On an overhead handling arm, a drive unit running on the rail pulls and pushes the load-carrying frame through a short coupling. Two of these parts make up the coupling, one on each side.

What it joins:
- two M12 bolts, 72 mm apart, one on the drive unit and one on the frame;
- on each bolt a spherical bearing, whose inner ring is 17 mm across and 20 mm wide. The parts lie against the ring's ends, and must turn with it without play.

What it bears: 1.2 kN either way in service, where the drive wheel slips, and about 2 kN when the drive unit meets a buffer and the frame pushes on, shared by the pair. The direction reverses at every start and stop.

Indoor use. The year's need is 120.

At 1 kN per link, strength hardly matters; reversing without rattle does. The bolts clamp each link hard on the bearings' inner rings, so friction carries the load and the balls do the swinging. That lets the holes be 12.5 mm, an easy fit on M12 that laser cutting gives directly, with no reaming.

The link is a flat S355 strip with round ends, 34 wide and 5 thick, zinc plated. The width leaves nearly 11 mm of steel each side of a hole and covers bolt head and ring fully. At the hole the section is (34 − 12.5) × 5 = 108 mm², so 1 kN gives 9 MPa, and so short a strip won't buckle when pushed. It is symmetrical, so one piece fits either side and either way round.

The model, in CadQuery:

```python
"""Tow link."""

import cadquery as cq

TOW_LINK = 72
TOW_LINK_T = 5

result = (
    cq.Workplane("XY")
    .center(TOW_LINK / 2, 0)
    .slot2D(TOW_LINK + 34, 34)
    .extrude(TOW_LINK_T)
    .pushPoints([(-TOW_LINK / 2, 0), (TOW_LINK / 2, 0)])
    .circle(12.5 / 2)
    .cutThruAll()
)
```
